- Takes power from a mower engine's vertical crankshaft to a 1,500 W alternator, by belt.
- Crankshaft: 25.4 mm, with a 6.35 mm square key sunk 3.6 mm, turning at 2,300 rpm. Datum: its 35 mm shoulder, against which the part sits.
- Below the part, the 45 mm hub of the cutter presses it against that shoulder. The end bolt clamps with up to 47 kN.
- Belt: XPZ section, with its middle 10 mm below the datum.
- Alternator: 203 mm away, with a pulley 60 mm outside; it should run at about 4,200 rpm and takes 4 N m.
- Room: a plate 10 mm above the datum and a cover 30 mm below it.
- Dust and some clippings. 300 a year.

Speed sets the diameter: measured at the rims, 60 × 4,200 / 2,300 = 110 mm. The belt's cords run about 2 mm inside the rims, at 106 and 56 mm, so the alternator really turns at 2,300 × 106 / 56 = 4,350 rpm, 4% above the mark and near enough. The alternator's 4 N m becomes 7.6 N m here, so the belt pulls with only about 143 N. Aluminium is ample for that, and it keeps a 110 mm disc light and quick to turn.

The clamp load is the harder case, as it passes straight through the pulley. On the ring where the crankshaft's shoulder bears, about 400 mm² without the keyway, 47 kN gives 118 MPa, under half the yield of 6061-T6.

The pulley is 20 mm wide with its groove in the middle, which puts the belt 10 mm below the shoulder and leaves 10 mm over the cover. The groove is 10 mm wide at the rim, 10 mm deep and 38 degrees between its flanks, so the 8 mm belt wedges on its sides and never touches the floor. On a pulley of more than 80 mm an XPZ belt needs that angle: at 36 degrees, 2 too tight, it would bear mostly on its upper edges and wear there. Groove and bore are turned from bar; the keyway is broached 3 mm deeper than the bore.

The part in build123d (millimetres):

```python
"""Engine pulley. z = 0 is the middle of the belt; the crankshaft's shoulder, the datum, bears on the top face at z = 10."""

from math import radians, tan
from build123d import *

CRANKSHAFT_D = 25.4
CRANK_KEY = 6.35
CRANK_KEYWAY_OVER = 3
PULLEY_W = 20
PULLEY_D = (110, 60)
GROOVE_W = 10
GROOVE_DEEP = 10
GROOVE_ANGLE = 38  # for an XPZ belt on a pulley of more than 80 mm
GROOVE_FLOOR = GROOVE_W - 2 * GROOVE_DEEP * tan(radians(GROOVE_ANGLE / 2))
CUT = Mode.SUBTRACT


def outline(corners):
    """A polygon of (x, y) or (x, y, corner radius)."""
    with BuildSketch() as sketch:
        with BuildLine():
            Polyline([c[:2] for c in corners], close=True)
        make_face()
        for x, y, radius in (c for c in corners if len(c) == 3):
            fillet(sketch.vertices().sort_by_distance((x, y, 0))[0], radius)
    face = sketch.face()
    return face if face.normal_at().Z > 0 else -face


def block(x, y, z, radius=0, mode=Mode.ADD, plane=Plane.XY):
    """A prism between (from, to) on each axis of the plane, with its upright edges rounded; a single number is a width about 0."""
    x, y, z = ((-v / 2, v / 2) if isinstance(v, (int, float)) else sorted(v) for v in (x, y, z))
    corners = [(x[i], y[j], radius)[:3 if radius else 2] for i, j in ((0, 0), (1, 0), (1, 1), (0, 1))]
    extrude(plane.offset(z[0]) * outline(corners), z[1] - z[0], plane.z_dir, mode=mode)


def turn(profile, mode=Mode.ADD):
    """Revolves (radius, z) about z."""
    revolve(Plane.XZ * outline(profile), Axis.Z, mode=mode)


def mirrored(half):
    """A profile of (radius, z) for z >= 0, and its image below."""
    return half + [(r, -z) for r, z in half[::-1]]


def keyway(d, width, over):
    """A keyway toward +x, over deeper than the bore."""
    block((0, d / 2 + over), width, 1000, mode=CUT)


def pulley_profile(d, bore):
    return mirrored([(d / 2 - GROOVE_DEEP, GROOVE_FLOOR / 2), (d / 2, GROOVE_W / 2), (d / 2, PULLEY_W / 2 - 0.5), (d / 2 - 0.5, PULLEY_W / 2), (bore / 2 + 0.5, PULLEY_W / 2), (bore / 2, PULLEY_W / 2 - 0.5)])


with BuildPart() as pulley:
    turn(pulley_profile(PULLEY_D[0], CRANKSHAFT_D))
    keyway(CRANKSHAFT_D, CRANK_KEY, CRANK_KEYWAY_OVER)

result = pulley.part
```
